In a robot's linkage, a connecting rod swings in a fork. This pin joins the two and carries the rod's bearing. All positions are from the fork's middle plane.

- Bearing: 50 x 90 x 28, centred on the middle plane. Its inner ring must be clamped.
- Fork cheeks: from 37.2 to 70 mm on both sides, each bored 60 mm. Outer faces are machined to 108 mm diameter.
- On one side a loose sleeve, 50.1 mm inside and reaching from 14 to 70 mm, fills the cheek's bore. A cover with one M8 screw presses on it from outside.
- On both sides an acetal washer in the rod's eye, 60.5 mm inside and reaching from 25 to 37 mm, surrounds the pin or its sleeve. It does not seal.
- The pin must come out toward the other side for service.
- Load: up to 60 kN across the pin, reversing as the arm starts and stops.
- Wet halls.
- Needed: 1,000 a year.

The pin goes in from one side, so its diameters step up toward the head: 50 mm through bearing and sleeve, 60 mm in the near cheek, then a 78 mm head that stops on the fork's face. The 60 mm length is pressed in. Its shoulder at 14 mm meets the bearing's inner ring, and the cover's screw clamps ring and sleeve against it. The pin's far end stops 1 mm short of the fork's face, so the cover bears on the sleeve and not on the pin. The brief's sleeve, 56 mm long, ends level with that face, and the bearing may be up to 0.12 mm narrower than 28 mm, so the face can take all of the screw's pull and leave the ring loose. I therefore ask the sleeve's designer for 56.5 mm. Even with the narrowest bearing, that sleeve stands 0.38 mm out of the fork, which is left for the tolerances of fork, pin and sleeve, and the cover touches nothing else. The clamping is still to be checked at assembly, by a gap all round under the cover's rim. Sealant then fills the gap, to keep water off the sleeve.

With supports in the middle of each cheek, 107 mm apart, 60 kN bends the pin by 60 x (107/4 - 28/8) = 1.4 kN m, or 114 MPa in the 50 mm section. The load reverses, so I choose 42CrMo4. Bar sold at 30 HRC can be turned directly and needs no heat treatment afterwards. The M8 thread in the end is 20 mm deep. Only the head is in the open, and only the head is painted. Water can still creep past the washer to the bare steel between bearing and cheek. That length is pressed through the cheek's bore, which would wipe grease off it, so the room inside the washer is packed with grease before the pin goes in.

CAD program (CadQuery, mm):

```python
"""Fork pin."""

import math
import cadquery as cq

LEAD = 1  # lead-in chamfer of round bosses; plain turned edges get half
PRESS = 0.05
SNUG = 0.02

FORK_OUT = 70
FORK_BORE = 60
ROD_BEARING = (50, 90, 28)
FORK_SPAN, FORK_HEAD = FORK_OUT - ROD_BEARING[2] / 2, 8

# cover screw
size, pitch, thread = 8, 1.25, 20
drill = round(size - pitch + 0.01, 1)
deep = thread + math.ceil(3 * pitch)

start = 1 - FORK_OUT
shoulder = FORK_OUT - FORK_SPAN

rod_seat = (
    cq.Workplane("XY", origin=(0, 0, start))
    .circle((ROD_BEARING[0] + SNUG) / 2)
    .extrude(shoulder - start)
    .faces("<Z").edges().chamfer(LEAD / 2)
)
fork_seat = (
    cq.Workplane("XY", origin=(0, 0, shoulder))
    .circle((FORK_BORE + PRESS) / 2)
    .extrude(FORK_SPAN)
    .faces("<Z").edges().chamfer(LEAD / 2)
)
head = (
    cq.Workplane("XY", origin=(0, 0, FORK_OUT))
    .circle(78 / 2)
    .extrude(FORK_HEAD)
    .edges("%CIRCLE").chamfer(LEAD / 2)
)

screw_hole = (
    cq.Workplane("XZ", origin=(0, 0, start))
    .polyline([
        (0, 0),
        (size / 2, 0),
        (size / 2, thread),
        (drill / 2, thread),
        (drill / 2, deep),
        (0, deep + 0.6 * drill / 2),
    ])
    .close()
    .revolve(360, (0, 0, 0), (0, 1, 0))
)

result = rod_seat.union(fork_seat).union(head).cut(screw_hole)
```
